- Holds a conduit clamp beside a moving robot arm. Each robot has two, one on the arm and one at the wrist: 400 a year.
- It stands on two cast bosses with M8 threads, 44 mm apart. Datum: midway between them, on their faces.
- The clamp has a base of 36 x 40 mm with one M8 thread in its middle, and holds the conduit 36 mm from that base.
- The conduit's centre must lie 36 mm along the line of the bosses, 64 mm to the side of it and 48 mm above their faces. The clamp's base faces back toward the bosses.
- The whipping hose pulls with up to 100 N in any direction.
- Fibre dust, constant vibration.

The clamp's base stands upright, 28 mm from the line of the bosses, so the bracket is an angle: a flat foot and one upright web. Cutting and a single fold make it, with no welding, which suits 400 a year.

Seen from the foot's screws, 100 N acts on a lever of up to 80 mm, the slant of 64 and 48 mm: 8 N m. Through the two 9 mm holes, 58 mm of the foot's width is left. At 4 mm thickness that gives 8,000 / 155 = 52 MPa, low enough for S355 under endless shaking.

The foot is 76 mm wide. The web continues at that width and then reaches out to 60 mm on the clamp's side, because the clamp sits 36 mm off the middle. Its head is 44 mm high and backs the whole base. The inside bend radius is 8 mm, twice the thickness. Black paint protects it.

The model, in CadQuery:

```python
"""Arm hose bracket."""

import cadquery as cq

CLEARANCE = {8: 9}
HOSE_SCREWS = [(-22, 0), (22, 0)]
FOOT_Y = -16

half, height, head, clamps = 38, 48, (-38, 60), (36,)
t, radius, web, strip = 4, 8, 24, 44


def bracket_web():
    """The upright web of an angle bracket, from the end of its bend."""
    (x0, x1), low, top = head, height - strip / 2, height + strip / 2
    holes = [(x, height) for x in clamps]  # for the clamps' screws
    return (
        cq.Workplane("XZ", origin=(0, web + t, 0))
        .polyline([(-half, t + radius), (half, t + radius), (half, low), (x1, low), (x1, top), (x0, top)])
        .close()
        .extrude(t)
        .edges(cq.selectors.NearestToPointSelector((half, web + t / 2, low)))
        .fillet(4)
        .edges("|Y and (>X or >Z)")
        .fillet(6)
        .pushPoints(holes)
        .circle(CLEARANCE[8] / 2)
        .cutBlind(t)
    )


def bracket_foot():
    end = web - radius
    return (
        cq.Workplane("XY")
        .moveTo(0, (FOOT_Y + end) / 2)
        .rect(2 * half, end - FOOT_Y)
        .extrude(t)
        .edges("|Z and <Y")
        .fillet(6)
        .pushPoints(HOSE_SCREWS)
        .circle(CLEARANCE[8] / 2)
        .cutBlind(t)
    )


bend = (
    cq.Workplane("XZ", origin=(0, web - radius, 0))
    .moveTo(0, t / 2)
    .rect(2 * half, t)
    .revolve(90, (0, t + radius), (1, t + radius))
)

result = bracket_foot().union(bend).union(bracket_web())
```
